This part joins the upright column of a feeder stand to its level arm, slides on both and locks each. The datum is the column's axis at the height of the arm's axis; x runs along the arm, z up.

- Column and arm: tubes of 54.96 mm. The arm lies at y = 62.
- Lift screw, M18 × 2.5, upright at x = -53, y = 18. It lifts 600 N.
- Reach screw, M18 × 2.5, along x at y = 62, z = -56.
- Keyways 8.55 mm wide: the column's faces -x, the arm's faces down.
- Two lock screws, M10 × 1.25, 48 mm under the stem, washer 20 × 1.5 mm. Each is turned by a 10 mm bar through its stem, 33 mm above the stem's underside.
- Grease nipple for the column's bore, M6, 10.5 mm high. The bar of the column's lock must pass it.

The column has 371 mm free and needs 200 mm of travel; the arm has 555 mm and needs 350 mm. Locked, they must resist 510 and 220 N·m with 200 N by hand. Yearly need: 400.

Two crossing bores, two nuts and two locks in one piece call for a casting. Iron, cast in sand, also makes a fair nut, so both M18 threads are tapped straight into it, 35 mm long for the lift and 40 mm for the reach.

The travel allows sleeves of 171 and 205 mm. I use 145 on the column and 175 on the arm, for a long guide.

A hand's force must close the iron, so the slits matter most. The column's sleeve is slit from end to end, with its screw 55 mm from the axis. The arm's sleeve is slit on one side at its end, with the screw 45 mm from the axis. A 1.6 mm cross-cut frees the lower jaw there from the rest of the sleeve.

Tapped M12 holes take screws that run in the keyways and back up the friction. The column's lock has the smaller margin and must be tested.

CAD program (CadQuery, mm):

```python
"""Cross clamp."""

import math
import cadquery as cq

SAND_DRAFT = 1.5
T_THREAD = 10
T_CLEAR = 11
T_WASHER_T = 1.5
T_SEAT_D = 20.5
TUBE_D = 55
KEY_Z = -78
KEY_X = -70
OFFSET, SLEEVE_X, SLEEVE_Z = 62, (-135, 40), (-94, 51)  # the cross clamp
SCREW_GAP = 56
LIFT_ANGLE = 161
LEAD_D = 18
LIFT_SCREW = (SCREW_GAP * math.cos(math.radians(LIFT_ANGLE)), SCREW_GAP * math.sin(math.radians(LIFT_ANGLE)))
LIFT_NUT_Z, REACH_NUT_X = (-25, 10), (-25, 15)
ARM_LOCK = (-110, 17)
COLUMN_LOCK = (55, 14)
LUG = 24
CLAMP_NIPPLE = (0, -39, 24)  # sunk, so that the bar of the column's lock screw passes it
SLIT, SAW_R, SLIT_END_D, CROSS_CUT, CROSS_CUT_X = 3, 62.5, 9, 1.6, -84
CAST_R, CAST_EDGE = 8, 2.5  # the castings' corners and edges


def outline(points, corner):
    """A polygon with rounded corners."""
    return cq.Sketch().polygon([*points, points[0]]).vertices().fillet(corner)


def block(x0, x1, y0, y1, corner):
    return outline([(x0, y0), (x1, y0), (x1, y1), (x0, y1)], corner)


def cast_block(sketch, high, edge):
    """A drafted block of a casting, up or down from its sketch, with its far edges rounded."""
    part = cq.Workplane("XY").placeSketch(sketch).extrude(high, taper=SAND_DRAFT)
    return part.faces(">Z" if high > 0 else "<Z").edges().fillet(edge)


def hole(plane, point, d, depth, over=2):
    """A drilled or bored hole down from a point on a face that looks along the plane's normal."""
    return cq.Workplane(plane, origin=point).workplane(offset=-depth).circle(d / 2).extrude(depth + over)


def slit(start, end, plane, width=SLIT):
    """The cut of a slitting saw whose centre runs from start to end."""
    length = math.dist(start, end)
    angle = math.degrees(math.atan2(end[1] - start[1], end[0] - start[0]))
    return (
        cq.Workplane(plane)
        .center((start[0] + end[0]) / 2, (start[1] + end[1]) / 2)
        .slot2D(length + 2 * SAW_R, 2 * SAW_R, angle)
        .extrude(width / 2, both=True)
    )


def lock_holes(plane, point):
    """Down from a lug's face: the washer's seat, clearance as far as the slit, and the thread through the far jaw."""
    return (
        hole(plane, point, T_SEAT_D, T_WASHER_T, over=25)
        .union(hole(plane, point, T_CLEAR, LUG))
        .union(hole(plane, point, T_THREAD, 2 * LUG + 4))
    )


ARM_SLIT, ARM_SLIT_END, ARM_CROSS_CUT = ((-124, -12), (-210, -12)), -66, ((28, -61.2), (-70, -61.2))
COLUMN_SLIT = ((82, SLEEVE_Z[0] - 70), (82, SLEEVE_Z[1] + 70))  # from end to end


def clamp_casting():
    """The column runs along z, the arm along x at y = OFFSET; it parts at z = 0."""
    x0, x1 = SLEEVE_X
    ends = (
        cq.Workplane("XY", origin=(0, OFFSET, 0))
        .polyline([(x0, 0), (x0, 35), (x0 + 5, 35), (x0 + 11, 47), (x1 - 11, 47), (x1 - 5, 35), (x1, 35), (x1, 0)])
        .close()
        .revolve(360, (0, 0, 0), (1, 0, 0))
    )
    clamp = (
        cq.Workplane("YZ", origin=(x0, OFFSET, 0))
        .polygon(6, 78 / math.cos(math.radians(30)))
        .extrude(x1 - x0)
        .edges("|X")
        .fillet(CAST_R)
        .intersect(ends)
    )
    body = [(-38, -25), (-25, -38), (25, -38), (38, -25), (38, 25), (25, 38), (-38, 38)]
    band = [(-41, -22), (-21, -42), (22, -42), (41, -LUG - 1), (68, -LUG - 1), (68, LUG + 1), (30, LUG + 1), (30, 45), (-70, 45), (-70, 0), (-41, -8)]
    for corners, high in ((body, SLEEVE_Z[0] + 6), (band, 42), (band, LIFT_NUT_Z[0])):
        clamp = clamp.union(cast_block(outline(corners, CAST_R), high, CAST_EDGE))
    clamp = clamp.union(cq.Workplane("XY").circle(72 / 2).extrude(SLEEVE_Z[1], taper=SAND_DRAFT))
    clamp = clamp.union(cq.Workplane("XY").circle(73 / 2).extrude(SLEEVE_Z[0], taper=SAND_DRAFT))
    for side in (-1, 1):  # the jaws of the arm's lock
        clamp = clamp.union(cast_block(block(-127, -50, 2, 55, 10), side * (LUG + 0.5), CAST_EDGE))
    # the boss that is the reach screw's nut
    side_view = (
        cq.Workplane("YZ", origin=(-40, 0, 0))
        .polyline([(20, 0), (20, -75), (OFFSET + 22, -75), (OFFSET + 22, 0)])
        .close()
        .extrude(80)
        .edges("|X and >Y and <Z")
        .fillet(22)
    )
    boss = (
        cq.Workplane("XY")
        .placeSketch(block(REACH_NUT_X[0] - 1, 26, 25, OFFSET + 20, 3))
        .extrude(-80, taper=SAND_DRAFT)
        .intersect(side_view)
    )
    return clamp.union(boss)


clamp = (
    clamp_casting()
    .cut(cq.Workplane("XY", origin=(0, 0, SLEEVE_Z[0])).circle(TUBE_D / 2).extrude(200))
    .cut(cq.Workplane("YZ", origin=(SLEEVE_X[0], OFFSET, 0)).circle(TUBE_D / 2).extrude(200))
    .cut(slit(*ARM_SLIT, "XY"))
    .cut(cq.Workplane("XZ", origin=(ARM_SLIT_END, 24, 0)).circle(SLIT_END_D / 2).extrude(30))
    .cut(slit(*ARM_CROSS_CUT, "YZ", CROSS_CUT).translate((CROSS_CUT_X, 0, 0)))  # it frees the lower jaw
    .cut(slit(*COLUMN_SLIT, "XZ"))
    .cut(lock_holes("XY", (*ARM_LOCK, LUG)))
    .cut(lock_holes("XZ", (COLUMN_LOCK[0], -LUG, COLUMN_LOCK[1])))
    .cut(cq.Workplane("XY", origin=(*LIFT_SCREW, LIFT_NUT_Z[0])).circle(LEAD_D / 2).extrude(40))  # M18
    .cut(cq.Workplane("XY", origin=(*LIFT_SCREW, LIFT_NUT_Z[1])).circle((LEAD_D + 1) / 2).extrude(40))
    .cut(cq.Workplane("YZ", origin=(-30, OFFSET, -SCREW_GAP)).circle(LEAD_D / 2).extrude(60))  # M18
    .cut(cq.Workplane("YZ", origin=(REACH_NUT_X[1], OFFSET, -SCREW_GAP)).circle((LEAD_D + 1) / 2).extrude(15))
    .cut(cq.Workplane("YZ", origin=(-20, 0, KEY_Z)).circle(12 / 2).extrude(-20))  # M12 for the key screws
    .cut(cq.Workplane("XY", origin=(KEY_X, OFFSET, -20)).circle(12 / 2).extrude(-20))
    .cut(hole("XZ", CLAMP_NIPPLE, 12, 0, over=5))
    .cut(hole("XZ", CLAMP_NIPPLE, 6, 19))  # M6 for the nipple
)

result = clamp
```
